All the drives and controls of a packing machine are mounted on this part on the bench, and it then goes into a steel enclosure as one unit.

- The enclosure is 797 x 597 mm inside, with four M6 threaded posts at 710 x 500 mm.
- There are 17 units, 15 kg in all. They include two servo drives of 70 x 180 mm, four inverters of 72 x 145 mm, a mains filter 160 mm high and a controller 130 mm wide.
- Each unit is held by two M5 screws, 8 mm above and 8 mm below its body.
- Wires need a clear lane at least 70 mm high between rows of units.
- Every metal unit must be earthed through its mounting.
- One person lifts it in. 30 a year.

Earthing through the mounting rules out paint, and bare steel would rust. Aluminium can stay bare. At 6.35 mm it gives each M5 screw about eight turns of thread, so no nuts are needed behind. The plate weighs 6.9 kg, where steel of that thickness would weigh about 20 kg; loaded, it comes to 22 kg.

The size is 750 x 540 mm, which leaves over 20 mm all round inside the enclosure. Four 6.6 mm holes meet the posts.

The units stand in two rows, centred 110 mm above and 140 mm below the middle. Between the tallest bodies of each row that leaves an 80 mm lane for wires. The upper row holds the drives, inverters and braking resistor, the lower one the supply and control units. The blank and holes are laser-cut, and the 34 unit holes are tapped in a jig.

The part in CadQuery (millimetres):

```python
"""Back plate."""

import cadquery as cq

PLATE_6 = 6.35
CLEAR = {3: 3.4, 4: 4.5, 5: 5.5, 6: 6.6, 8: 9.0, 10: 11.0, 12: 13.5, 16: 17.5, 20: 22.0}
SIDES = (-1, 1)
BACK_PLATE = (750, 540)
BACK_PLATE_PITCH = (710, 500)
MODULES = {
    "Servo drive": ((70, 180, 170), [(-290, 110), (-205, 110)]),
    "Inverter": ((72, 145, 130), [(-110, 110), (-25, 110), (60, 110), (145, 110)]),
    "Braking resistor": ((36, 180, 60), [(310, 110)]),
    "Isolator": ((105, 90, 75), [(-288, -140)]),
    "Mains filter": ((50, 160, 85), [(-203, -140)]),
    "Contactor": ((45, 80, 90), [(-149, -140), (-98, -140)]),
    "Drive breakers": ((108, 90, 75), [(-15, -140)]),
    "Power supply": ((60, 125, 115), [(80, -140)]),
    "Safety relay": ((68, 100, 115), [(155, -140)]),
    "Controller": ((130, 100, 75), [(262, -140)]),
    "Lift driver": ((24, 100, 100), [(350, -140)]),
    "Earth bar": ((22, 120, 40), [(-358, -140)]),
}
TAB = 8


def tab_screws(size, at=(0, 0)):
    return [(at[0], at[1] + j * (size[1] / 2 + TAB)) for j in SIDES]


result = (
    cq.Workplane("XY")
    .box(*BACK_PLATE, PLATE_6, centered=(True, True, False))
    .edges("|Z")
    .fillet(5)
    .faces(">Z")
    .workplane(origin=(0, 0, 0))
    .rarray(*BACK_PLATE_PITCH, 2, 2)
    .hole(CLEAR[6])
    .faces(">Z")
    .workplane(origin=(0, 0, 0))
    .pushPoints([p for size, spots in MODULES.values() for at in spots for p in tab_screws(size, at)])
    .hole(5)
)
```
